On top of a 170 °C glue tank, this head closes a piston pump and leads its glue, at up to 40 bar, into a pipe back down through the tank. From the pump rod's axis and the tank's top face: the tank has M5 threads at x = ±25, y = ±87 beyond an opening 140 mm wide in y; a barrel with an M24 × 1.5 end, 12 mm long, hangs below on the axis; the pipe, 12.7 mm with a sealing ring, enters 10 mm from below at y = 40. Above, a 12 mm rod needs a lip seal of 18 × 3.6 mm under a gland with an 18 × 3 mm pilot and two M4 screws at x = ±13, and four M5 posts on a 32.5 mm square carry the air cylinder; a wall stands at x = 37.5, a cover 47 mm up, and 200 are needed a year.

Glue must stay liquid on its way through, so the head is a solid block of 6061, which draws heat from the tank. It is 70 × 192 mm, long enough to bridge the opening and reach the threads, and 2.5 mm short of the wall.

The height of 35 mm comes from what is stacked on the axis: 13 mm of thread for the barrel, an 11 mm chamber of 22.5 mm bore round the rod, a land of about 4 mm, and 6.8 mm for seal and gland.

One 7.8 mm bore, drilled from the end face at z = 19, joins this chamber to the pipe's socket. An R1/8 plug closes it, and can be taken out to clean the passage. The rod passes the land with 0.6 mm of play, since the gland guides it.

The pipe's ring stands 13.3 mm across and must squeeze into a socket of 12.8 mm, so a sharp mouth would shave it and glue would leak back into the tank. This mouth and the top of the lip seal's bore each have a lead-in 1 mm long at 20° a side, its edges rounded; the socket opens at 13.5 mm, wider than the ring. Under the lead-in at the top, 1.8 mm of plain bore is left to centre the gland's pilot.

Everything is milled and drilled from a sawn block, and all threads for posts, gland and barrel are cut in it directly.

The part in CadQuery (millimetres):

```python
"""Pump head."""

import cadquery as cq

PITCH = {3: 0.5, 4: 0.7, 5: 0.8, 6: 1, 8: 1.25, 12: 1.75}
CLEAR = {3: 3.4, 4: 4.5, 5: 5.5, 6: 6.6, 8: 9}
G18 = 9.73
G18_PITCH = 0.907
PUMP_X = -70
PIPE_Y = 40
PIPE_D = 12.7
PUMP_SCREWS = [(PUMP_X + x, y) for x in (-25, 25) for y in (-87, 87)]
PUMP_HEAD_H = 35
GLAND_SCREWS = 13
ROD_D = 12
ROD_SEAL_D = 18
ROD_SEAL_H = 3.6
GLAND_PILOT = 3
PUMP_POSTS = 32.5
SEAL_LEAD = 1
SEAL_FLARE = 0.364  # over the lead-in's length: 20 degrees a side
SEAL_LEAD_ROUNDS = (0.2, 1)
Y = cq.Vector(0, 1, 0)
Z = cq.Vector(0, 0, 1)
BASE = cq.Plane.XY()
TOP = cq.Plane((0, 0, PUMP_HEAD_H), (1, 0, 0), (0, 0, -1))
END = cq.Plane.XZ(origin=(0, 96, 19))


def corners(a, b):
    return [(i * a / 2, j * b / 2) for i in (-1, 1) for j in (-1, 1)]


def holes(plane, points, d, depth):
    return cq.Workplane(plane).pushPoints(points).circle(d / 2).extrude(depth)


def tapped(plane, points, d, depth, pitch=None):
    """Blind threads, the tap drill three pitches deeper."""
    pitch = pitch or PITCH[d]
    drill = holes(plane, points, round(d - pitch, 1), depth + 3 * pitch)
    return holes(plane, points, d, depth).union(drill)


def seal_bore(point, way, d, depth):
    """A blind bore with a lead-in for its seal, rounded at mouth and throat."""
    mouth, throat = (d / 2 + SEAL_FLARE, 0), (d / 2, SEAL_LEAD)
    half = cq.Sketch().polygon(
        [(0, -1), (d / 2 + 1, -1), (d / 2 + 1, 0), mouth, throat, (d / 2, depth), (0, depth), (0, -1)]
    )
    for corner, radius in zip((mouth, throat), SEAL_LEAD_ROUNDS):
        half = half.reset().vertices(cq.NearestToPointSelector((*corner, 0))).fillet(radius)
    plane = cq.Plane(origin=point, xDir=Y, normal=Y.cross(way))
    return cq.Workplane(plane).placeSketch(half.reset()).revolve(360, (0, 0, 0), (0, 1, 0))


head = (
    cq.Workplane("XY")
    .box(70, 192, PUMP_HEAD_H, centered=(True, True, False))
    .edges("|Z")
    .fillet(3)
)
for d, depth in ((24, 13), (22.5, 24), (ROD_D + 0.6, PUMP_HEAD_H)):  # M24 x 1.5 for the barrel, the outlet ring, the rod's way
    head = head.cut(holes(BASE, [(0, 0)], d, depth))

result = (
    head
    .cut(seal_bore((0, 0, PUMP_HEAD_H), -Z, ROD_SEAL_D, GLAND_PILOT + ROD_SEAL_H + 0.2))
    .cut(seal_bore((0, PIPE_Y, 0), Z, PIPE_D + 0.1, 10.5))
    .cut(holes(BASE, [(0, PIPE_Y)], 6.5, 19))
    .cut(tapped(END, [(0, 0)], G18, 8, G18_PITCH))
    .cut(holes(END, [(0, 0)], 7.8, 87))
    .cut(holes(BASE, [(x - PUMP_X, y) for x, y in PUMP_SCREWS], CLEAR[5], PUMP_HEAD_H))
    .cut(tapped(TOP, corners(PUMP_POSTS, PUMP_POSTS), 5, 10))
    .cut(tapped(TOP, [(s * GLAND_SCREWS, 0) for s in (-1, 1)], 4, 7))
)
```
